A seal is wanted between a flat steel lid and the cast rim of a battery compartment on a robot's base. Measure from the compartment's middle.

The lid is 74 x 200 mm with 6 mm corners. The opening below it is 52 x 174 mm. Four M4 screws at ±30 and ±93 mm hold the lid, and each passes a steel spacer 7 mm across and 2 mm high, which sets the gap. The rim is milled flat. The screws are small and the lid can bow, so the seal must close with little force.

It must keep out dust and splashed water, and survive the lid being lifted now and then. Quantity: 300 a year.

Little force and a fixed 2 mm gap call for something soft: closed-cell foam, which also keeps water from creeping through it. Cut from 3 mm sheet, it is squeezed by a third when the lid meets its spacers.

The outside follows the lid. The window is 50 x 172 mm, which leaves a band 12 mm wide along the long sides and 14 mm at the ends. The 7 mm holes fit round the spacers. These are loose rings until the screws go in, so the gasket holds them over their threads while the lid goes on. About 8 mm of foam stays between each hole and the window, and that is what seals the screws.

A laser cuts the shape straight from sheet, with no die to pay for at 300 a year.

The part in build123d (millimetres):

```python
"""Lid gasket. x and y count from the robot's waist axis: the compartment's middle is at x = 243, y = 0. The gasket's underside is z = 0."""

import math
from collections import namedtuple
from build123d import *

STOCK = 2.5
LEAD_IN, RING_LEAD_IN = 0.8, 0.5  # chamfer at the mouth of every seat, and under an O-ring
PITCH = {3: 0.5, 4: 0.7, 5: 0.8, 6: 1, 8: 1.25, 10: 1.5, 12: 1.75}
CLEAR = {3: 3.4, 4: 4.5, 5: 5.5, 6: 6.6, 8: 9, 10: 11, 12: 13.5}
POINT, TWIST_POINT = math.tan(math.radians(20)), math.tan(math.radians(31))  # the cones of a 140 degree carbide drill and a 118 degree twist drill
Reducer = namedtuple("Reducer", "label ratio seat od spigot body pcd count screw flange back front out carrier bore out_screw out_r spread dowel dowel_r dowel_at pinion spur gear_w grams")
J1_GEAR = Reducer("cycloidal reducer size 80, 81 to 1, 784 N m", 81, 70, 190, 160, 160, 175, 16, 8, 20, 24, 44, 50, 140, 38, 12, 52, 26, (10, 30), 56, (-52, 52), 24, 48, 10, 9300)
J1_MOTOR_Z = 222
J1_SEAT = J1_MOTOR_Z - J1_GEAR.seat
J1_OUT = J1_SEAT - J1_GEAR.out
CARRIER_PILOT = 5  # how deep a carrier sits in its link
LOOP_R, COMB_ANGLE, COMB_SCREWS = 131, -30, 38  # the rolling loop round the waist, and the clamps at both its ends
WAY = {"+X": (1, 0, 0), "-X": (-1, 0, 0), "+Y": (0, 1, 0), "-Y": (0, -1, 0), "+Z": (0, 0, 1), "-Z": (0, 0, -1)}
Round = namedtuple("Round", "x y r")
Cut = namedtuple("Cut", "kind side level at size depth cored pitch turn", defaults=(0, None, Pos()))
CENTRE = [(0, 0)]


def polar(r, angle, centre=(0, 0)):
    return centre[0] + r * math.cos(math.radians(angle)), centre[1] + r * math.sin(math.radians(angle))


def ring(r, count, start=None, centre=(0, 0)):
    return [polar(r, (180 / count if start is None else start) + 360 * k / count, centre) for k in range(count)]


def grid(us, vs):
    return [(u, v) for u in us for v in vs]


def carrier_holes(gear, turn=90):
    """Two groups of three, between the reducer's crankshafts."""
    return [polar(gear.out_r, turn + half + k * gear.spread) for half in (0, 180) for k in (-1, 0, 1)]


def point(side, level, at):
    return {"X": (level, *at), "Y": (at[0], level, at[1]), "Z": (*at, level)}[side[1]]


def facing(side, level, at=(0, 0)):
    """A plane that looks to that side."""
    return Plane(point(side, level, at), x_dir=(0, 1, 0) if side[1] == "X" else (1, 0, 0), z_dir=WAY[side])


def level_of(side, level, out):
    """The level that lies so far out from another."""
    return level + out * (1 if side[0] == "+" else -1)


def outline(*stops):
    """A face whose rim runs anticlockwise past corners (x, y) or (x, y, radius), and round the outside of circles Round(x, y, r)."""
    sizes = [s.r if isinstance(s, Round) else 0 for s in stops]
    runs = []
    for k, stop in enumerate(stops):
        nxt = (k + 1) % len(stops)
        a, b = Vector(*stop[:2]), Vector(*stops[nxt][:2])
        way = (b - a).normalized().rotate(Axis.Z, math.degrees(math.asin((sizes[k] - sizes[nxt]) / (b - a).length)))
        right = Vector(way.Y, -way.X)
        runs.append([a + right * sizes[k], b + right * sizes[nxt], way])
    for k, stop in enumerate(stops):
        if len(stop) == 3 and not sizes[k]:
            back = stop[2] * math.tan(math.radians(runs[k - 1][2].get_angle(runs[k][2])) / 2)
            runs[k - 1][1] -= runs[k - 1][2] * back
            runs[k][0] += runs[k][2] * back
    edges = []
    for (_, last, way), (a, b, _) in zip(runs[-1:] + runs[:-1], runs):
        if (a - last).length > 1e-6:
            edges.append(Edge.make_tangent_arc(last, way, a))
        edges.append(Edge.make_line(a, b))
    face = Face(Wire(edges))
    return face if face.normal_at().Z > 0 else -face


def panel(u0, u1, v0, v1, r=0):
    return outline(*[(u, v, r) if r else (u, v) for u, v in ((u0, v0), (u1, v0), (u1, v1), (u0, v1))])


def slab(face, axis, start, end, draft=0, edge=0):
    """A face, drawn in the other two axes, extruded along an axis; it narrows by the draft, and its far edge may be rounded."""
    way = Vector(0, 0, abs(end - start))
    solid = Solid.extrude_taper(face, way, draft) if draft else Solid.extrude(face, way)
    if edge:
        solid = solid.fillet(edge, solid.faces().sort_by(Axis.Z)[-1].edges())
    if (end > start) == (axis == "Y"):
        solid = solid.mirror(Plane.XY)
    return facing("-Y" if axis == "Y" else "+" + axis, start).location * solid


def spun(section, axis="Z", at=(0, 0)):
    """A section of (radius, level) corners revolved about an axis."""
    return facing("+" + axis, 0, at).location * Solid.revolve(Plane.XZ * outline(*section), 360, Axis.Z)


def rod(r, axis, start, end, at=(0, 0)):
    return Solid.make_cylinder(r, abs(end - start), facing("+" + axis, min(start, end), at))


def tube(bore, outside, start, end):
    return spun([(bore / 2, start), (outside / 2, start), (outside / 2, end), (bore / 2, end)])


def tap_drill(cut):
    return round(cut.size - (cut.pitch or PITCH[cut.size]) + 0.01, 1)


def drilled_depth(cut):
    """A blind tapped or reamed hole is drilled on past its end."""
    return cut.depth + (2.5 * (cut.pitch or PITCH[cut.size]) if cut.kind == "tap" else 0.6 * (cut.kind == "ream"))


def cutter(cut):
    """What one machined feature takes away, with its mouth on z = 0."""
    if cut.kind in ("face", "back face") and isinstance(cut.size, tuple):
        length, width, angle = cut.size
        return slab(panel(-length / 2, length / 2, -width / 2, width / 2, 10), "Z", 0, cut.depth).rotate(Axis.Z, angle)
    r, deep, over = cut.size / 2, drilled_depth(cut), 0.5
    if cut.kind in ("face", "back face"):
        return tube(cut.cored - 2, cut.size, 0, cut.depth) if cut.cored else rod(r, "Z", 0, cut.depth)
    if cut.kind == "step":
        return tube(cut.size, cut.size + 40, -deep, over)
    if cut.kind == "seat":
        return spun([(0, -deep), (r, -deep), (r, -LEAD_IN), (r + LEAD_IN, 0), (0, 0)])
    if cut.kind == "chamfer":
        return spun([(0, -deep), (r, -deep), (r + deep, 0), (0, 0)])
    if cut.kind in ("ring", "back ring"):
        bore = cut.cored / 2
        return spun([(0, -deep - RING_LEAD_IN), (bore, -deep - RING_LEAD_IN), (bore + RING_LEAD_IN, -deep), (r, -deep), (r, 0), (0, 0)])
    if cut.kind in ("drill", "twist drill"):
        return spun([(0, -deep - r * (POINT if cut.kind == "drill" else TWIST_POINT)), (r, -deep), (r, over), (0, over)])
    if cut.kind in ("tap", "ream"):
        core = tap_drill(cut) / 2 if cut.kind == "tap" else r - 0.1
        return spun([(0, -deep - core * POINT), (core, -deep), (core, -cut.depth), (r, -cut.depth), (r, over), (0, over)])
    return rod(r, "Z", -deep, 0 if cut.kind in ("pocket", "groove") else over)


def places(cut, out=0):
    """Where each hole of a feature lies, so far out from its mouth."""
    return [cut.turn * facing(cut.side, level_of(cut.side, cut.level, out), at).location for at in cut.at]


def machine(*lots):
    for cuts in filter(None, lots):
        add([place * cutter(cut) for cut in cuts.values() for place in places(cut)], mode=Mode.SUBTRACT)


def dowel_cut(gear, side, level, turn, centre=(0, 0)):
    """The blind holes for a carrier's dowels."""
    return Cut("ream", side, level, [polar(gear.dowel_r, turn + angle, centre) for angle in gear.dowel_at], gear.dowel[0], gear.dowel[1] / 2 + 0.5)


DRUM_TOP_R = 174
DRUM_INSIDE_R = 163
DRUM_TOP = 170
BASE_FLOOR = 13
DUST_SEAL_D = 335
DUST_SEAL_Z = 163
FOOT_SQUARE = 344
FOOT_H = 26
FOOT_HOLE = 18
FOOT_OUT = FOOT_SQUARE / math.sqrt(2)
LID_X, LID_HALF, LID_Z = (206, 280), 100, 153.5
SHELF_Z = 120  # floor of the battery compartment
BACK_X, BACK_HALF, BACK_Z = 289, 99, (7, 127)  # the connector plate's seat
PEDESTAL_R = 82
PEDESTAL_PLATE = 24
DRAIN_X = -191
DRAIN_Z = 14
DRAIN_RISER_X = -55
STOP_X, STOP_Z, STOP_SIZE, STOP_SCREW_Y, STOP_DOWEL_Y, STOP_DOWEL = 190, 129, (20, 100, 40), 39, 22, (10, 30)  # waist stop block
FLOOR_DOWELS = ring(200, 2, 45)  # put the robot back on its place after a repair
SOLE_RELIEF = (180, 100, 0.8)
BOARD_AT = (243, -18)
BOARD_HOLES = (34, 108)
LEAD_HOLE = (243, 66)
LID_MIDDLE = (sum(LID_X) / 2, 0)
COMB_HOLES = [polar(LOOP_R + way * COMB_SCREWS / 2, COMB_ANGLE) for way in (-1, 1)]
BASE_EARTH = (140, 40)  # the earth screw on the floor
BASE_CUTS = {
    "sole": Cut("face", "-Z", 0, [(45, 0)], (510, 420, 0), STOCK + 0.5),
    "sole reliefs": Cut("face", "-Z", SOLE_RELIEF[2], grid([0], [way * (PEDESTAL_R + 2 + SOLE_RELIEF[1] / 2) for way in (-1, 1)]), (*SOLE_RELIEF[:2], 0), SOLE_RELIEF[2]),
    "floor dowels": Cut("ream", "-Z", 0, FLOOR_DOWELS, 12, 14),
    "carrier screw faces": Cut("face", "-Z", J1_OUT - PEDESTAL_PLATE, carrier_holes(J1_GEAR), 22, STOCK + 0.5),
    "clamp screws": Cut("tap through", "-Z", 0, COMB_HOLES, 5, BASE_FLOOR + 0.5),
    "earth screw": Cut("tap through", "-Z", 0, [BASE_EARTH], 6, BASE_FLOOR + 0.5),
    "anchor holes": Cut("drill", "-Z", 0, ring(FOOT_OUT, 4), FOOT_HOLE, FOOT_H + 1),
    "drum top": Cut("face", "+Z", DRUM_TOP, CENTRE, 2 * DRUM_TOP_R + 4, STOCK + 0.5, 2 * DRUM_INSIDE_R),
    "dust seal seat": Cut("step", "+Z", DRUM_TOP, CENTRE, DUST_SEAL_D, DRUM_TOP - DUST_SEAL_Z),
    "pedestal top": Cut("face", "+Z", J1_OUT + CARRIER_PILOT, CENTRE, 2 * PEDESTAL_R + 4, STOCK + 0.5),
    "carrier seat": Cut("seat", "+Z", J1_OUT + CARRIER_PILOT, CENTRE, J1_GEAR.carrier, CARRIER_PILOT),
    "pinion room": Cut("pocket", "+Z", J1_OUT, CENTRE, 30, 6),
    "carrier screws": Cut("drill", "+Z", J1_OUT, carrier_holes(J1_GEAR), CLEAR[12], PEDESTAL_PLATE + 1),
    "carrier dowels": dowel_cut(J1_GEAR, "+Z", J1_OUT, -90),
    "drain riser": Cut("drill", "+Z", J1_OUT, [(DRAIN_RISER_X, 0)], 9, J1_OUT - DRAIN_Z),
    "foot faces": Cut("face", "+Z", FOOT_H - 2, ring(FOOT_OUT, 4), 34, 5),
    "lid face": Cut("face", "+Z", LID_Z, [LID_MIDDLE], (LID_X[1] - LID_X[0] + 8, 2 * LID_HALF + 8, 0), STOCK + 0.5),
    "lid screws": Cut("tap", "+Z", LID_Z, grid((LID_X[0] + 7, LID_X[1] - 7), (7 - LID_HALF, LID_HALF - 7)), 4, 10),
    "board faces": Cut("face", "+Z", SHELF_Z + 2, grid(*[(c - p / 2, c + p / 2) for c, p in zip(BOARD_AT, BOARD_HOLES)]), 14, STOCK + 0.5),
    "board posts": Cut("tap", "+Z", SHELF_Z + 2, grid(*[(c - p / 2, c + p / 2) for c, p in zip(BOARD_AT, BOARD_HOLES)]), 3, 7),
    "gland face": Cut("face", "+Z", SHELF_Z + 2, [LEAD_HOLE], 22, STOCK + 0.5),
    "gland": Cut("tap through", "+Z", SHELF_Z + 2, [LEAD_HOLE], 12, 20, pitch=1.5),
    "stop face": Cut("face", "+Z", STOP_Z, [(STOP_X, 0)], (STOP_SIZE[0] + 4, STOP_SIZE[1] + 20, 0), STOCK + 0.5),
    "stop screws": Cut("tap", "+Z", STOP_Z, grid([STOP_X], (-STOP_SCREW_Y, STOP_SCREW_Y)), 8, 18),
    "stop dowels": Cut("ream", "+Z", STOP_Z, grid([STOP_X], (-STOP_DOWEL_Y, STOP_DOWEL_Y)), STOP_DOWEL[0] - 0.02, STOP_DOWEL[1] / 2 + 0.5),  # P7
    "back face": Cut("face", "+X", BACK_X, [(0, sum(BACK_Z) / 2)], (2 * BACK_HALF + 10, BACK_Z[1] - BACK_Z[0] + 10, 0), STOCK + 0.5),
    "back screws": Cut("tap", "+X", BACK_X, grid((7 - BACK_HALF, 0, BACK_HALF - 7), (BACK_Z[0] + 7, BACK_Z[1] - 7)), 5, 10),
    "drain face": Cut("face", "-X", DRAIN_X, [(0, DRAIN_Z - 3)], (44, 44, 0), STOCK + 0.5),
    "drain": Cut("twist drill", "-X", DRAIN_X, [(0, DRAIN_Z)], 12.5, DRAIN_RISER_X - DRAIN_X + 2),
    "drain plug": Cut("tap", "-X", DRAIN_X, [(0, DRAIN_Z)], 14, 15, pitch=1.5),
}
GASKET_T = 3
SPACER_OD = {4: 7, 5: 8}


def with_holes(face, *groups):
    """A plate's outline less its holes, given as (diameter, places)."""
    with BuildSketch() as sketch:
        add(face)
        for d, spots in groups:
            with Locations(*spots):
                Circle(d / 2, mode=Mode.SUBTRACT)
    return sketch.sketch.face()


def lid_outline(holes=CLEAR[4]):
    return with_holes(panel(*LID_X, -LID_HALF, LID_HALF, 6), (holes, BASE_CUTS["lid screws"].at))


def lid_gasket_outline():
    return (lid_outline(SPACER_OD[4]) - panel(LID_X[0] + 12, LID_X[1] - 12, 14 - LID_HALF, LID_HALF - 14, 8)).face()


face = lid_gasket_outline()
thickness = GASKET_T
cuts = None

with BuildPart() as piece:
    extrude(face, thickness, dir=(0, 0, 1))
    machine(cuts)

result = piece.part
```
